- Purpose: nose panel of an underwater drone, between the camera above and the light below. It closes the fairing over a foam block.
- Coordinates: x from the centre plane, y aft of the nose, z above the keel, in mm.
- Side covers: leave an opening from z 123.7 to 197.3, back to y 27.3 on both flanks, with corners of about 14. They are 2.5 thick, and beside the upper ears the opening's inner edge lies at about x ±47.1. The panel continues their curved surface.
- Pressure housing behind: four flat ears with their faces at y 46, at x ±44 and z 138 and 183. Each is 8 thick with a 3.2 hole, and can be reached from behind during assembly.
- Foam block: fills x ±40 behind the panel, from y 11 on the centre line to y 25 at its sides.
- Loads: light knocks; water on both sides, so no depth pressure.
- No fixings may show from the front.
- Volume: 300 a year.

With nothing to show from the front, the panel has to be held from behind, and the four ears offer the holes for it. It is injection moulded in ABS with a 2.5 mm wall, so its colour and surface can match moulded skins beside it.

Four posts run back from the wall to the ears at y 46. They taper to 5.6 mm at the ears, about 1° a side, so they leave the mould in the same straight pull toward the nose as the panel. At x ±44 they just clear the foam.

Each post has a tapered pilot hole 22 to 23 mm deep, 2.4 mm at its mouth. A 2.9 × 16 tapping screw through the 8 mm ear goes 8 mm into the post. Its point takes about 2.6 mm of that, and the 5.4 mm of full thread left is enough for light knocks, so no inserts are needed.

Posts with solid feet would show from the front. If the pilot holes ended at y 26, 1 to 2 mm short of the wall, each foot would be about 6.3 mm thick, where a 2.5 mm wall bears about 1.5 mm before its face sinks. So each hole runs on until about 1.7 mm of wall is left ahead of it. Its end follows the wall's slope, so its core pin is keyed against turning. That still leaves 2.3 mm of plastic round the hole, so the back of the wall also has a groove 0.7 mm deep and 1.5 mm wide round the inboard side of each foot, and the face a fine spark-eroded texture, about Ra 3 µm, to hide what sink is left. The side covers' designer is asked for the same texture, so that the skins still match.

The panel is 72.4 mm high, so it has a 0.6 mm gap to the opening, and 0.85 mm at the corners. That lets the side covers close round its edge later. Fully round posts would be in their way: the upper two would reach x 47.1 just behind the panel and touch the covers' inner edge. So each post has a flat along its outer side, at x 46.7 beside the covers' edge and 46.5 at the ear. That gives 0.4 mm of clearance and leaves 1.3 mm of plastic outside the hole. The lower two would clear the covers without it, but it also thins each foot to about 1.8 mm on its outer side, where the panel's edge leaves no room for a groove.

The part in CadQuery (millimetres):

```python
"""Front cover. The nose panel, screwed from behind to the main body's ears."""

import math
import cadquery as cq

CAMERA_Z = 268
WALL = 2.5
PAST = 3  # the surface runs on past the centre plane, which drafts the seam
NOSE_R = 58
STATIONS = [  # seam (y, z), crease (y, z), notch (y, z), share of the width, lean, fullness of band, of flank
    ((455, 314), (478, 283), (477, 279), 0.00, 0.10, 4.0, 2.0),
    ((453, 315), (475, 283), (473, 271), 0.38, 0.16, 4.5, 2.0),
    ((445, 316), (464, 283), (463, 259), 0.69, 0.26, 5.0, 2.0),
    ((426, 320), (443, 284), (441, 246), 0.91, 0.34, 5.5, 2.0),
    ((390, 326), (404, 285), (402, 235), 0.99, 0.28, 5.0, 2.0),
    ((335, 333), (345, 287), (348, 227), 1.00, 0.16, 4.0, 2.2),
    ((270, 338), (280, 289), (310, 221), 1.00, 0.07, 3.4, 2.8),
    ((195, 342), (210, 291), (297, 214), 1.00, 0.03, 3.0, 4.0),
    ((120, 340), (148, 292), (293, 206), 1.00, 0.03, 2.6, 5.4),
    ((55, 335), (104, 290), (292, 199), 1.00, 0.03, 2.2, 6.4),
    ((6, 325), (78, 279), (292, 192), 1.00, 0.03, 2.0, 6.8),
    ((-12, 296), (64, 262), (292, 185), 1.00, 0.03, 2.0, 7.0),
    ((-7, 252), (55, 240), (292, 179), 1.00, 0.04, 2.0, 7.0),
    ((5, 205), (47, 208), (292, 173), 1.00, 0.05, 1.8, 7.0),
    ((7, 160), (44, 166), (292, 166), 1.00, 0.06, 1.8, 7.0),
    ((8, 112), (45, 122), (292, 158), 1.00, 0.06, 1.9, 7.0),
    ((12, 62), (50, 86), (292, 150), 1.00, 0.08, 2.2, 6.8),
    ((27, 20), (68, 62), (292, 141), 1.00, 0.18, 2.6, 6.4),
    ((72, -1), (106, 51), (292, 132), 1.00, 0.26, 3.0, 5.8),
    ((150, -5), (165, 48), (293, 123), 1.00, 0.28, 3.4, 4.6),
    ((230, -5), (230, 47), (298, 114), 1.00, 0.26, 3.6, 3.0),
    ((300, -5), (295, 46), (316, 106), 1.00, 0.24, 3.4, 2.0),
    ((360, -5), (355, 45), (356, 98), 1.00, 0.24, 3.2, 1.8),
    ((408, -2), (406, 45), (406, 89), 0.99, 0.22, 3.0, 1.8),
    ((443, 8), (443, 45), (443, 75), 0.90, 0.18, 2.6, 1.8),
    ((465, 22), (465, 45), (464, 62), 0.69, 0.14, 2.2, 1.9),
    ((475, 35), (476, 45), (475, 53), 0.38, 0.10, 2.0, 2.0),
    ((478, 42), (479, 45), (478, 48), 0.00, 0.10, 2.0, 2.0),
]
FLANK_Y = (30, 80, 140, 200, 260, 320, 400, 490)
FLANK = {  # half-widths at FLANK_Y, by height
    45: (60, 72, 79, 79, 74, 67, 54, 35),
    110: (59, 68, 72, 70, 66, 60, 49, 33),
    200: (58, 65, 69, 69, 66, 62, 53, 38),
    290: (56, 64, 69, 71, 69, 65, 56, 40),
}
FRONT_Y, FRONT_Z = 27, (124, 197)  # the front cover's rear edge, bottom and top
GAP = 0.3
FRONT = 46
EAR_X = 44
EARS_Z = (138, 183)
FOOT_INSET = 1.8  # of the pilot holes' ends and the grooves' floor; on the slope it leaves about 1.7 of wall


def rod(y, z, d, d_end):
    """A cone along y, from y to the ear's front."""
    return cq.Workplane(
        obj=cq.Solid.makeCone(d / 2, d_end / 2, FRONT - y, cq.Vector(EAR_X, y, z), cq.Vector(0, 1, 0))
    )


def fair(xs, ys):
    """The natural cubic spline through ys at xs, as a function."""
    h = [b - a for a, b in zip(xs, xs[1:])]
    bend = [0.0] * len(xs)
    for _ in range(30):
        for i in range(1, len(h)):
            kink = (ys[i + 1] - ys[i]) / h[i] - (ys[i] - ys[i - 1]) / h[i - 1]
            bend[i] = (6 * kink - h[i - 1] * bend[i - 1] - h[i] * bend[i + 1]) / (2 * (h[i - 1] + h[i]))

    def at(x):
        i = min(max(sum(v <= x for v in xs) - 1, 0), len(h) - 1)
        b = (x - xs[i]) / h[i]
        a = 1 - b
        return a * ys[i] + b * ys[i + 1] + ((a**3 - a) * bend[i] + (b**3 - b) * bend[i + 1]) * h[i] ** 2 / 6

    return at


COLUMNS = [
    fair(tuple(range(len(STATIONS))), c)
    for c in zip(*[(*a, *b, *c, *rest) for a, b, c, *rest in STATIONS])
]
FLANK_SHARES = [fair(tuple(FLANK), tuple(float(i == k) for i in FLANK)) for k in FLANK]
FLANK_ROWS = [fair(FLANK_Y, row) for row in FLANK.values()]


def flank(y, z):
    """The flank's half-width before it rounds off into the notch."""
    return sum(share(z) * row(y) for share, row in zip(FLANK_SHARES, FLANK_ROWS))


def evenly(points, count):
    """Points at even distances along a polyline."""
    run = [0]
    for a, b in zip(points, points[1:]):
        run.append(run[-1] + math.dist(a, b))
    out = []
    for k in range(count + 1):
        s = run[-1] * k / count
        i = min(sum(v <= s for v in run) - 1, len(run) - 2)
        t = (s - run[i]) / (run[i + 1] - run[i])
        out.append(cq.Vector(*(a + (b - a) * t for a, b in zip(points[i], points[i + 1]))))
    return out


def station(s, inset):
    """The section at station s: the band from the seam to the crease, and the flank from there to the notch."""
    last = len(STATIONS) - 1
    here, before, after = ([c(v) for c in COLUMNS] for v in (s, max(s - 0.3, 0), min(s + 0.3, last)))
    seam, crease, notch = (complex(*here[k:k + 2]) for k in (0, 2, 4))
    seam_way, notch_way = (complex(*after[k:k + 2]) - complex(*before[k:k + 2]) for k in (0, 4))
    tip = 1 / (1 + (min(s, last - s) / 2.2) ** 4)
    seam += inset * (1j * seam_way / abs(seam_way) - 0.6 * tip * (s < last / 2))
    notch -= inset * 1j * notch_way / abs(notch_way)
    crease -= inset * 1.25 * tip
    share, lean, band_power, flank_power = here[6:]

    def with_nose(p, width, left):
        """The square of the half-width at p, where the camera's nacelle is blended in."""
        body = ((width + PAST - inset) * min(share, 1.003)) ** 2 * left
        r = NOSE_R - inset * 1.4
        nose = (r + PAST) ** 2 * (1 - ((p.imag - CAMERA_Z) / r) ** 2 - ((p.real - 8) / (38 if p.real < 8 else 110)) ** 2)
        blend = 400 + 3400 * min(max((CAMERA_Z - p.imag) / 60, 0), 1) ** 2
        return max(body, nose) + max(blend - abs(body - nose), 0) ** 3 / (6 * blend**2)

    widest = flank(crease.real, crease.imag)

    def band(u):
        return with_nose(crease + (seam - crease) * u, widest, (1 - lean * u) ** 2 * (1 - u**band_power))

    def side(u):
        p = crease + (notch - crease) * u
        return with_nose(p, flank(p.real, p.imag), 1 - u**flank_power)

    low, high = 1, 2
    for _ in range(24):
        low, high = ((low + high) / 2, high) if band((low + high) / 2) > 0 else (low, (low + high) / 2)
    edges = []
    for squared, end, reach, count, way in ((band, seam, low, 14, -1), (side, notch, 1, 20, 1)):
        steps = [reach * math.sin(k * math.pi / 160) for k in range(81)]
        spots = [crease + (end - crease) * u for u in steps]
        line = [(math.sqrt(max(squared(u), 0)) * (u < reach) - PAST, p.real, p.imag) for u, p in zip(steps, spots)]
        edges.append(cq.Edge.makeSpline(evenly(line, count)[::way], parameters=list(range(count + 1))))
    return cq.Wire.assembleEdges(edges)


def hull(inset=0):
    """The left half of the bare hull around the front cover, or of what lies inset inside it."""
    loft = cq.Solid.makeLoft([station(k / 2, inset) for k in range(2 * len(STATIONS) - 1)])
    skin = cq.Compound.makeCompound([f for f in loft.Faces() if f.geomType() == "BSPLINE"])
    return (
        cq.Workplane(origin=(-inset / 4, -60, 100))
        .box(120 + inset / 4, 120, 120, centered=False)
        .split(skin)
        .solids("<X")
    )


front_view = (
    cq.Workplane(origin=(-5, -40, FRONT_Z[0] + GAP))
    .box(101, 40 + FRONT_Y - GAP, FRONT_Z[1] - FRONT_Z[0] - 2 * GAP, centered=False)
    .edges("|X")
    .fillet(14)
)

# The face has a fine texture, which hides what sink the posts leave.
beyond_flat = (  # room for the side covers' inner edge
    cq.Workplane().polyline([(46.85, 13), (60, 13), (60, 47), (46.49, 47)]).close().extrude(240)
)
post_hull = hull(WALL / 2)
foot_hull = hull(FOOT_INSET)

half = front_view.intersect(hull()).cut(hull(WALL))
for z in EARS_Z:
    groove = (  # round the inboard side of each foot
        cq.Workplane("XZ", origin=(0, 14, 0))
        .moveTo(EAR_X, z - 4.7)
        .threePointArc((EAR_X - 4.7, z), (EAR_X, z + 4.7))
        .close()
        .extrude(-20)
    )
    post = rod(14, z, 6.7, 5.6).cut(beyond_flat)
    pilot = rod(20, z, 1.6, 2.4)
    half = (
        half.cut(groove.intersect(foot_hull))
        .union(post.intersect(post_hull))
        .cut(pilot.intersect(foot_hull))
    )

cover = half.mirror("YZ", union=True)
result = cq.Workplane(obj=max(cover.solids().vals(), key=lambda s: s.Volume()))
```
